Background: weld spatter must be kept off the lines and arm tail at the connection end of a clamp. This cover closes the lower rear quarter. Positions are from the clamp's middle, heights from its foot.

- It lies on a side plate's outer face, y = 85, which ends at x = 112.5. An M6 bolt is at x = 87, height 46.5.
- The upper cover's side begins at height 177.7. Its welded nut takes an M6 bolt along x at y = 80.5, height 191.5.
- The end wall's outside is at x = 309.5. A matching cover fills the other half, up to y = 0.
- An air union (13 mm ring) and a sensor plug (8 mm) come through the end at y = 25, heights 222 and 204.5.
- A roof lip hangs about 259 mm up at the end.
- The arm carries a hood that hangs outside this end, down to height 273 with the jaws shut and to about 233 with them open.
- It must come off outward with tube and lead still connected.
- 300 a year.

Spatter and light knocks are the only loads, so 1.2 mm DC01 is enough. It is laser cut, bent once and powder coated, which needs no tool of its own.

One bend joins the side to half of the end wall. The side stops at height 177.3, 0.4 mm under the upper cover. The end wall goes on up to 258 mm, so that it passes beneath the roof's lip and still surrounds both connections. Their holes are 14.5 mm, and the cover slides off over the ring, the plug and their lines. The jaws must be shut for this: when they are open, the arm's hood hangs about 25 mm below the top of the end wall and only some 4 mm outside it, and blocks the way.

The side bolt sits in a 7 mm slot that is open toward the clamp's middle. It needs only loosening; the end bolt comes out. A leg reaches down to 9.5 mm above the foot and carries that slot, while the rest of the side ends at 59 mm. The end wall stops 0.2 mm short of the middle, which leaves a narrow seam to the other half.

CAD program (FreeCAD, mm):

```python
"""Long lower cover rear."""

import FreeCAD as App
import Part
from FreeCAD import Vector
import math

CLEAR = {5: 5.5, 6: 6.6, 8: 9, 10: 11, 12: 13}  # ISO 273 clearance holes
inner_y = 71
plate_t = 14
outer_y = inner_y + plate_t
cover_bolt_x = 87
lower_bolt_z = 46.5
sheet, bend_r = 1.21, 1
bend_o, cover_y = bend_r + sheet, outer_y + sheet
cover_in, cover_r, seam, seam_z, bolt_slot = 79.5, 2, 0.4, 177.5, 7
cover_end = {"long": 309.5, "short": 238}
end_top = {"long": 258, "short": 280}  # the long halves slide off under the roof's lip, along the tubes and leads
lower_z, leg_x, leg_z = 59, 124, 9.5
line_y, union_z, plug_z, line_hole = 25, 222, 204.5, 14.5
end_bolt_y = 80.5
end_bolt_z = 191.5


def notch(spot, run, normal, length, width):
    """A slot through the sheet, rounded at the spot and running along run."""
    start = spot - normal * (2 * sheet)
    far = start + run * length
    across = run.cross(normal) * (width / 2)
    outline = Part.Wire([
        Part.LineSegment(far + across, start + across).toShape(),
        Part.Arc(start + across, start - run * (width / 2), start - across).toShape(),
        Part.LineSegment(start - across, far - across).toShape(),
        Part.LineSegment(far - across, far + across).toShape(),
    ])
    return Part.Face(outline).extrude(normal * (4 * sheet))


def pierce(spot, d):
    return Part.makeCylinder(d / 2, 4 * sheet, spot - Vector(2 * sheet, 0, 0), Vector(1, 0, 0))


end = "long"

outer_x, tangent, top = cover_end[end], cover_end[end] - bend_o, seam_z - seam / 2
inner_x = outer_x - sheet
edge_y = cover_y - bend_o

# side, bend and gable in one section
diag = math.sqrt(0.5)
p1 = Vector(cover_in, cover_y, lower_z)
p2 = Vector(tangent, cover_y, lower_z)
p3 = Vector(outer_x, edge_y, lower_z)
p4 = Vector(outer_x, seam / 2, lower_z)
p5 = Vector(inner_x, seam / 2, lower_z)
p6 = Vector(inner_x, edge_y, lower_z)
p7 = Vector(tangent, outer_y, lower_z)
p8 = Vector(cover_in, outer_y, lower_z)
outer_mid = Vector(tangent + bend_o * diag, edge_y + bend_o * diag, lower_z)
inner_mid = Vector(tangent + bend_r * diag, edge_y + bend_r * diag, lower_z)
section = Part.Wire([
    Part.LineSegment(p1, p2).toShape(),
    Part.Arc(p2, outer_mid, p3).toShape(),
    Part.LineSegment(p3, p4).toShape(),
    Part.LineSegment(p4, p5).toShape(),
    Part.LineSegment(p5, p6).toShape(),
    Part.Arc(p6, inner_mid, p7).toShape(),
    Part.LineSegment(p7, p8).toShape(),
    Part.LineSegment(p8, p1).toShape(),
])
cover = Part.Face(section).extrude(Vector(0, 0, top - lower_z))

leg = Part.makeBox(leg_x - cover_in, sheet, lower_z - leg_z, Vector(cover_in, outer_y, leg_z))
gable = Part.makeBox(sheet, edge_y - 0.4 - seam / 2, end_top[end] - top, Vector(inner_x, seam / 2, top))
cover = cover.multiFuse([leg, gable]).removeSplitter()

# the side's two corners at its free edge
corners = [e for e in cover.Edges
           if abs(e.Length - sheet) < 1e-4 and all(abs(v.X - cover_in) < 1e-4 for v in e.Vertexes)]
cover = cover.makeFillet(cover_r, corners)

cover = cover.cut(notch(Vector(cover_bolt_x, outer_y, lower_bolt_z), Vector(-1, 0, 0), Vector(0, 1, 0), 20, bolt_slot))
cover = cover.cut(notch(Vector(inner_x, end_bolt_y, end_bolt_z), Vector(0, 1, 0), Vector(1, 0, 0), 20, CLEAR[6]))
if end == "long":  # ways for the tubes and leads
    for z in (union_z, plug_z):
        cover = cover.cut(pierce(Vector(inner_x, line_y, z), line_hole))

result = cover
Part.show(result)
```
